Two hollow journals enter a robot's elbow from opposite sides, and an M16 tie rod along their axis pulls them together with 37 kN. This part stands between their tips and takes that pull, so that the elbow's tapered bearings don't. The tips are flat, 60 mm across with a 17.5 mm bore, and lie 90 mm apart; a shim pack of about 1 mm, 17 × 30 mm, fills part of the gap and is picked to set the bearings within hundredths. Cables pass close beside, so the part should be slim. Nothing moves against it. Yearly need: 1,000.

This is a short column in compression, so a plain turned tube of C45 does it. Its length is 89 mm, which with the 1 mm shim pack fills the 90 mm between the tips.

The outside is 30 mm, the same as the shims. That is half the width of the journals' tips and leaves the rest to the cables. The bore of 16.5 mm passes the M16 rod with little play, so that the tube can't sit far off centre. The section is π/4 × (30² − 16.5²) = 493 mm², and 37 kN gives 75 MPa, far below what C45 yields at.

Under that pull it shortens by 37,000 × 89 / (493 × 206,000) = 0.03 mm. That counts in the bearings' setting, so the shims are to be picked with the rod tight. The outer edges have 0.5 mm chamfers, which keep burrs out of the faces that set the length.

CAD program (build123d, mm):

```python
"""Elbow spacer."""

import math
from collections import namedtuple
from build123d import *

LEAD_IN = 1
G18, G14 = 9.73, 13.16  # pipe threads G1/8 and G1/4
PITCH = {G18: 0.907, G14: 1.337, 3: 0.5, 4: 0.7, 5: 0.8, 6: 1, 8: 1.25, 10: 1.5, 12: 1.75, 16: 2, 20: 2.5, 24: 3}
Bearing = namedtuple("Bearing", "bore d w")
B32012 = Bearing(60, 95, 23)
ELBOW_SEAL_W = 8
SHIM_T = 1
JOURNAL_SHOULDER = 79
ELBOW_SPACER_D = 30
SIDEWAYS = Rot(90, 0, 0)


def outline(corners):
    """A face inside corners (x, y) or (x, y, radius)."""
    points, arcs = [Vector(c[0], c[1]) for c in corners], []
    for k, (corner, p) in enumerate(zip(corners, points)):
        back, ahead = (points[k - 1] - p).normalized(), (points[(k + 1) % len(points)] - p).normalized()
        if len(corner) > 2 and corner[2]:
            half = math.radians(back.get_angle(ahead)) / 2
            leg, rise = corner[2] / math.tan(half), corner[2] / math.sin(half) - corner[2]
            arcs.append((p + back * leg, p + (back + ahead).normalized() * rise, p + ahead * leg))
        else:
            arcs.append((p,))
    return joined(arcs)


def joined(arcs):
    edges = []
    for arc, after in zip(arcs, arcs[1:] + arcs[:1]):
        edges += [Edge.make_three_point_arc(*arc)] if len(arc) == 3 else []
        edges.append(Edge.make_line(arc[-1], after[0]))
    return Face(Wire(edges))


def turned(profile, at=Pos()):
    """A solid of revolution about z from corners (radius, z) or (radius, z, fillet)."""
    return at * Solid.revolve(SIDEWAYS * outline(profile), 360, Axis.Z)


Holes = namedtuple("Holes", "kind d depth places through head", defaults=(False, None))


def drilled(d, depth, places, head=None, through=True):
    """head: the diameter and depth of a counterbore."""
    return Holes("drill", d, depth, places, through, head)


def pilot_depth(holes):
    return holes.depth + (3 * PITCH[holes.d] if holes.kind == "tap" else 2 * (holes.kind == "ream"))


def cutters(table):
    """What the features of a table take away."""
    out = []
    for h in table.values():
        r = h.d / 2
        side = [(r + LEAD_IN, 0), (r, -LEAD_IN)] if h.kind == "bore" else [(r, 0)]
        if h.head:
            side = [(h.head[0] / 2, 0), (h.head[0] / 2, -h.head[1]), (r, -h.head[1])]
        floor = [(r, -h.depth), (0, -h.depth)]
        if h.kind in ("tap", "ream", "drill") and not h.through:
            core, deep = r - {"tap": PITCH.get(h.d, 0) / 2, "ream": 0.1, "drill": 0}[h.kind], pilot_depth(h)
            floor = [(r, -h.depth), *[(core, -h.depth), (core, -deep)] * (core < r), (0, -deep - core * math.tan(math.radians(20)))]
        tool = turned([(0, 0), *side, *floor])
        out += [p * tool for p in h.places]
    return out


Round = namedtuple("Round", "start outside inside grooves threads holes edge root", defaults=((), (), (), {}, LEAD_IN, 0))


def stepped(start, steps, edge, side=1, root=0):
    """Corners (radius, z) of a stepped outside (side 1) or inside (side -1), with a chamfer on each edge that stands out, and root left in each corner."""
    points, far = [], -side * 1000
    for (before, z0), (d, z1), (after, _) in zip([(far, start), *steps], steps, [*steps[1:], (far, 0)]):
        first, last = (edge * (side * (d - other) > 2 * edge) - root * (side * (d - other) < 0) for other in (before, after))
        points += [(d / 2 - side * first, z0), (d / 2, z0 + abs(first)), (d / 2, z1 - abs(last)), (d / 2 - side * last, z1)]
    return list(dict.fromkeys(points))


def turned_piece(piece, *features):
    inside = stepped(piece.start, piece.inside, piece.edge, -1, piece.root) if piece.inside else [(0, piece.start), (0, piece.outside[-1][1])]
    with BuildPart() as part:
        with BuildSketch(Plane.XZ):
            Polygon(*stepped(piece.start, piece.outside, piece.edge), *inside[::-1], align=None)
            for d, z0, z1 in piece.grooves:
                inner = bool(piece.inside) and d < piece.inside[-1][0] + 8
                with Locations((0 if inner else d / 2, z0)):
                    Rectangle(d / 2, z1 - z0, align=Align.MIN, mode=Mode.SUBTRACT)
        revolve(axis=Axis.Z)
        for cut in (*features, *[cutters(piece.holes)] * bool(piece.holes)):
            add(cut, mode=Mode.SUBTRACT)
    return part.part


JOURNAL_START = JOURNAL_SHOULDER - B32012.w
JOURNAL_TIP = JOURNAL_START - ELBOW_SEAL_W - 3
ELBOW_SPACER = Round(SHIM_T - JOURNAL_TIP, [(ELBOW_SPACER_D, JOURNAL_TIP)], holes={"bore": drilled(16.5, 2 * JOURNAL_TIP, [Pos(0, 0, JOURNAL_TIP)])}, edge=0.5)

result = turned_piece(ELBOW_SPACER)
```
